Seven push buttons on a robot's connector plate free its brakes by hand: one enables, and each of the other six frees one brake. They need a cover that keeps out dust and splashes and can still be pressed through.

- The plate is painted steel and flat on the outside.
- Button holes: seven, 9 mm across, in a row at 14 mm pitch.
- The buttons end 0.9 mm below the plate's outer face.
- Other holes in the plate begin 8.9 mm above the row's middle line.
- A finger must feel each button move; use is rare.
- No screws can be added in this area.
- 1,000 a year.

A finger has to push the cover 0.9 mm into a 9 mm hole before the button even moves, so the cover must be thin and stretch easily. Silicone sheet 0.5 mm thick does that and springs back.

One strip of 102 × 17 mm covers all seven holes. That leaves 4.5 mm of plate to stick to beyond the end holes and 4 mm above and below the row. The upper edge stops 8.5 mm from the middle line, short of the next holes.

It is held by adhesive alone, as no screws fit. This must be a silicone adhesive, since common ones don't hold on silicone, and it is left off over the seven holes, where it would stick to the buttons. Corners of 4 mm radius are harder to peel up than square ones.

The outline is flat with no openings, so a steel-rule die cuts it from sheet, and no mould is needed.

The strip hides the buttons, and without marks someone could free the wrong brake and let the arm fall on a person. So an E for the enable button and the axis numbers 1 to 6 are printed on the outer face over their holes, 5 mm high. Seen from outside, the E is at the right end and the numbers count up from it to the left; the brake board's designer is asked to connect the buttons in that order. The signs also show which way up the strip is stuck on.

The ink is a silicone one, as others flake off silicone, and white, to show on the black sheet. It is printed and cured before the die cuts the strip.

The part in FreeCAD (millimetres):

```python
"""Button membrane. The row's middle line lies at Y = 8, with the middle button at X = 0; the face at Z = 0.5 sticks to the plate."""

import FreeCAD as App
import Part
from FreeCAD import Vector

BUTTONS = [(-42 + 14 * k, 8) for k in range(7)]  # the enable button and one for each brake, 0.9 under the plate's face, behind a membrane


def plate(w, h, r, at, thickness):
    box = Part.makeBox(w, h, thickness, Vector(at[0] - w / 2, at[1] - h / 2, 0))
    corners = [e for e in box.Edges if abs(e.CenterOfMass.z - thickness / 2) < 0.01]
    return box.makeFillet(r, corners)


# Printed in white silicone ink on the outer face, Z = 0, each sign 5 high, upright with Y up and centred on its button:
# E for enable at X = -42, then axes 1 to 6 in order up to X = 42. Seen from outside, X runs to the left.
result = plate(102, 17, 4, (0, BUTTONS[0][1]), 0.5)
Part.show(result)
```
